In the wheel drive of a small toy, this part takes the motion from one gear and hands it to the last one. It turns freely on a fixed steel pin, 1.5 mm in diameter.

- Datum: the pin's axis, with z from a support face at z 0. A second support face lies at z 6.3.
- Input: a nylon pinion with 10 teeth, 11.2 mm away, its teeth at z −0.7 to 2.8. The step is 3.5:1 down.
- Output: a nylon gear with 41 teeth, 12.7 mm away, its teeth at z 2.8 to 5.8. The step is 4.1:1 down.
- Teeth: module 0.5, 20° involute. Pinions are shifted out by 0.4 module and wheels in by as much.
- Load: the last gear gives up to 37 mN m, in both directions. This part runs at about 800 rpm.
- Household dust, no upkeep.
- 200,000 a year.

The ratios fix 35 teeth for the input and 10 for the output, and both turn together, so they're one moulding. Acetal runs well on steel and against the nylon neighbours. Both rings of teeth and the bore lie in the same mould half, which keeps them concentric.

- The wheel is 2 mm wide and lies wholly within the longer input pinion.
- The part is 6 mm long, which leaves 0.3 mm of end play. Its pinion covers the output gear's full 3 mm.
- The bore is 1.6 mm, 0.1 mm over the pin.
- Torque here is 37 / 4.1 = 9 mN m, so the pinion's teeth carry 9 / 2.5 = 3.6 N. With a form factor of 0.3, that is 3.6 / (3 × 0.5 × 0.3) = 8 MPa, low for acetal.
- The outward shift thickens the pinion's ten teeth.
- A ring 0.7 mm deep thins the wheel's web to 1.3 mm, nearer the thickness of the teeth, so it shrinks more evenly.

The model, in CadQuery:

```python
"""Second gear."""

import math
import cadquery as cq

module = 0.5
pinion_teeth = 10
cluster_teeth = 35
shift = 0.4
backlash = 0.1
second_long = 6
cluster_wide = 2
cluster_web = (3.4, 6.6, 0.7)
pin_d = 1.5


def tan(degrees):
    return math.tan(math.radians(degrees))


def polar(r, degrees):
    return r * math.cos(math.radians(degrees)), r * math.sin(math.radians(degrees))


def spur(teeth):
    """The outline of an involute spur gear, 20 degrees, with a tooth on +x; pinions are shifted out and wheels in."""
    moved = shift if teeth == pinion_teeth else -shift
    pitch = module * teeth / 2
    base, root, tip = pitch * math.cos(math.radians(20)), pitch + module * (moved - 1.35), pitch + module * min(moved + 1, 1.2)
    involute = lambda r: math.degrees(math.tan(math.acos(base / r)) - math.acos(base / r))
    thick = module * (math.pi / 2 + 2 * moved * tan(20)) - backlash / 2
    half = lambda r: math.degrees(thick / 2 / pitch) + involute(pitch) - involute(max(r, base))
    flank = [max(base, root), (max(base, root) + tip) / 2, tip]
    outline = cq.Workplane("XY").moveTo(*polar(flank[0], -half(flank[0])))
    for k in range(teeth):
        middle = 360 * k / teeth
        a, b = middle + half(root), middle + 360 / teeth - half(root)
        outline = (
            outline
            .threePointArc(*(polar(r, middle - half(r)) for r in flank[1:]))
            .lineTo(*polar(tip, middle + half(tip)))
            .threePointArc(*(polar(r, middle + half(r)) for r in reversed(flank[:2])))
            .threePointArc(polar(root, (a + b) / 2), polar(flank[0], b))
        )
    return outline.close()


long = second_long

inner, outer, deep = cluster_web
web = cq.Workplane("XY").circle(outer).circle(inner).extrude(deep)
pin = cq.Workplane("XY").circle(pin_d / 2 + 0.05).extrude(long)

result = (
    spur(cluster_teeth).extrude(cluster_wide)
    .union(spur(pinion_teeth).extrude(long))
    .cut(web)
    .cut(pin)
)
```
